- Two of these, side by side, form a recessed belly below the chest of a brick-built toy robot. Each closes the outer and the lower edge of its half and leaves the other two sides open.
- Left and right must be the same piece.
- Datum: the centre of its back, on the stud axis. It holds on one stud, 4.8 mm across and 1.7 mm high, that points forward.
- The chest above it stands 9.6 mm forward of the datum plane; the edges should come level with that.
- Grid space 8.0 by 8.0 mm.
- Small fingers will press on the edges.
- Fits can be held to ±0.01 mm. Volume 200,000 a year.

Two walls that meet at a corner, on a base without studs, give the recess. The shape is alike about its diagonal, so a quarter turn makes the left piece into the right one and a single tool is enough.

The base is one layer thick, 3.2 mm, with a 4.77 mm square socket in its back. The walls run on to 9.6 mm, level with the chest. They are 1.3 mm thick at the top and 1.4 mm at the base. The taper lets them leave the mould and puts the thickness where a finger's push bends them most. Each wall also braces the other at the corner.

The piece is moulded in ABS. Its gate tears off in a small notch at the back edge.

The part in CadQuery (millimetres):

```python
"""Corner panel."""

import cadquery as cq

PITCH = 8.0
PLATE = 3.2
BRICK = 3 * PLATE
PLAY = 0.1  # off each outer side
STUD = 4.8
GRIP = 0.03  # by which a socket is smaller than its stud: a 1 x 2 plate parts at 16 N, a 2 x 4 at about 35 N
SOCKET = STUD - GRIP  # the circle that the walls leave for a stud
WALL = (PITCH - SOCKET) / 2 - PLAY
ROOF = 1.1
ROOM = PLATE - ROOF
EDGE = 0.15
DRAFT = 0.6  # degrees, on walls higher than a plate
NOTCH_WIDE, NOTCH_HIGH, NOTCH_DEEP = 3.0, 0.6, 0.4
PANEL_WALL = 1.4
ON_BASE = (True, True, False)


def span(studs):
    """Outside length of a piece that covers so many studs."""
    return studs * PITCH - 2 * PLAY


def notch(x, y):
    """Room for a finger nail and the scar of an edge gate, at the middle of a side's lower edge."""
    part = cq.Workplane("XY").box(NOTCH_WIDE, 2 * NOTCH_DEEP, NOTCH_HIGH, centered=ON_BASE)
    return part.rotate((0, 0, 0), (0, 0, 1), 90 if x else 0).translate((x, y, 0))


def blank(nx, ny, high):
    """The solid outside of a piece, with draft if it is higher than a plate."""
    return cq.Workplane("XY").rect(span(nx), span(ny)).extrude(high, taper=DRAFT if high > PLATE else 0)


def room(nx, ny):
    """The hollow underside."""
    return cq.Workplane("XY").box(span(nx) - 2 * WALL, span(ny) - 2 * WALL, ROOM, centered=ON_BASE)


def make_corner_panel():
    """A tile with walls on its +x and +y sides. The origin is the centre of its back, and +z points forward on the robot."""
    middle = span(1) / 2 - PANEL_WALL - PITCH / 2
    opening = (
        cq.Workplane(cq.Plane((middle, middle, BRICK), (1, 0, 0), (0, 0, -1)))
        .rect(PITCH, PITCH)
        .extrude(BRICK - PLATE, taper=DRAFT)
    )
    return (
        blank(1, 1, BRICK)
        .cut(opening)
        .edges(">Z or <Z")
        .chamfer(EDGE)
        .cut(room(1, 1))
        .cut(notch(span(1) / 2, 0))
    )


result = make_corner_panel()
```
